Four lengthwise members in the base frame of a one-person air shower, 1600 a year, carry its side boxes and the tubes under the user's floor. Measured from the member's underside, its mid-length and its vertical side face, each one joins two stainless sills 820 mm apart, holds a box floor at 40 mm, and takes that floor's M5 screws 28 mm in from the face at ±240 and ±370 mm, and M10 anchors 28 mm in at ±305 mm. The base is shimmed level and the anchors are tightened from above before the boxes arrive; rubber plugs 26.6 mm across then hang over them from the box floor and shift 2 mm either way with it, while a box weighs about 850 N, a stainless tube butting on the side face of the inner two can bring 1500 N, and detergent and alcohol may run down from above.

The rail has to be a foot for the anchors, a ledge for the box and a wall for the tubes. One strip of 1.52 mm stainless steel, laser-cut and folded into a channel, gives all three, and it welds to the stainless sills and tubes without a coating to burn off.

The channel is 820 mm long and 40 mm high. Its foot lies on the shims that level the base, so the rail carries a tube's 1500 N and its share of the box from one shim to the next. With shims only at the anchors, 610 mm apart, and a whole box's 850 N on one rail, that is at most (1500 + 850) x 610 / 4 = 358 000 Nmm. On the section's 3020 mm3 it makes 119 MPa, where the steel yields at some 210 MPa, and the rail bends by 0.9 mm. The shims must reach under the side face, where the load comes down, or the thin foot bends.

Both flanges are 48 mm wide. The lower one has 12 mm holes for the anchors. Straight above them the upper one has 31 mm holes, which let a socket down to the anchor and later clear the plugs: 26.6 + 2 x 2 = 30.6 mm. That leaves 4.5 mm of sheet at the flange's edge.

No spanner reaches inside once the box stands on top, so the M5 screws go into self-clinching nuts, pressed into 6.4 mm holes.

The model, in build123d:

```python
"""Base rail."""

from math import acos, sin, tan
from build123d import *

SHEET = 1.21
STOUT = 1.52
CLINCH = {4: (5.4, 7.9, 2), 5: (6.4, 8.7, 2), 6: (8.7, 11, 4)}  # self-clinching nuts: hole, body, height
WIDTH = 1290
DEPTH = 1000
BASE_H = 40
COLUMN_W = 218
FRAME_FACE = 32
FRAME_D = 90
X_OUT, Y_END = WIDTH / 2, DEPTH / 2
X_BOX = X_OUT - COLUMN_W
X_JAMB = X_BOX - FRAME_FACE
Y_WALL = Y_END - FRAME_D
RAIL_W, RAIL_SCREW = 48, 28
ANCHOR_D, ANCHOR_ACCESS, ANCHOR_Y = 12, 31, 305  # the bare base is shimmed level and anchored with M10 bolts before the boxes go on
BASE_SCREW_YS = (-370, -240, 240, 370)
Z = Vector(0, 0, 1)


def within(home, places):
    return [home * p for p in places]


LEFT = Rot(0, 0, 180)
RAILS = [Pos(X_JAMB, 0, 0), Pos(X_OUT, 0, 0) * LEFT]
BASE_SCREWS = [rail * Pos(RAIL_SCREW, y, BASE_H + SHEET) for rail in RAILS for y in BASE_SCREW_YS]
ANCHORS = [rail * Pos(RAIL_SCREW, y) for rail in RAILS for y in (-ANCHOR_Y, ANCHOR_Y)]
FLOOR_PLUGS = within(Pos(0, 0, BASE_H + SHEET / 2), ANCHORS)


def outline(*points):
    """A closed sketch through points (u, v); (u, v, r) rounds that corner."""
    spots, ends, edges = [Vector(*p[:2]) for p in points], [], []
    for k, (spot, point) in enumerate(zip(spots, points)):
        if len(point) == 2:
            ends.append((spot, spot))
            continue
        back, ahead = ((spots[i % len(spots)] - spot).normalized() for i in (k - 1, k + 1))
        half = acos(back.dot(ahead)) / 2
        reach, bulge = point[2] / tan(half), point[2] / sin(half) - point[2]
        ends.append((spot + back * reach, spot + ahead * reach))
        edges.append(Edge.make_three_point_arc(ends[-1][0], spot + (back + ahead).normalized() * bulge, ends[-1][1]))
    edges += [Edge.make_line(a[1], b[0]) for a, b in zip(ends, ends[1:] + ends[:1]) if (a[1] - b[0]).length > 1e-6]
    face = Face(Wire(edges))
    return face if face.normal_at().Z > 0 else -face


def folded(t, *points, radius=None):
    """The section of sheet t that lies to the left of the line through points; a bend's inner radius is its point's third number, radius, or t."""
    spots = [Vector(*p[:2]) for p in points]
    ways = [(b - a).normalized() for a, b in zip(spots, spots[1:])]
    near, far = [], []
    for k, (spot, point) in enumerate(zip(spots, points)):
        before, after = ways[max(k - 1, 0)], ways[min(k, len(ways) - 1)]
        other = spot + Z.cross(before + after) * (t / (1 + before.dot(after)))
        r = point[2] if len(point) > 2 else radius or t
        radii = ((), ()) if k in (0, len(ways)) else ((r + t,), (r,)) if before.cross(after).Z > 0 else ((r,), (r + t,))
        near.append((spot.X, spot.Y, *radii[0]))
        far.append((other.X, other.Y, *radii[1]))
    return outline(*near, *far[::-1])


def pierce(d, places, home=Pos(), reach=8):
    """Holes along the axes of places; home is where the piece stands among them."""
    with Locations(*within(home.inverse(), places)):
        Cylinder(d / 2, 2 * reach, mode=Mode.SUBTRACT)


with BuildPart() as rail:
    extrude(Plane.XZ * folded(STOUT, (RAIL_W, BASE_H), (0, BASE_H), (0, 0), (RAIL_W, 0)), Y_WALL, both=True)
    pierce(CLINCH[5][0], BASE_SCREWS, RAILS[0])
    pierce(ANCHOR_D, ANCHORS, RAILS[0])
    pierce(ANCHOR_ACCESS, FLOOR_PLUGS, RAILS[0])

result = rail.part
```
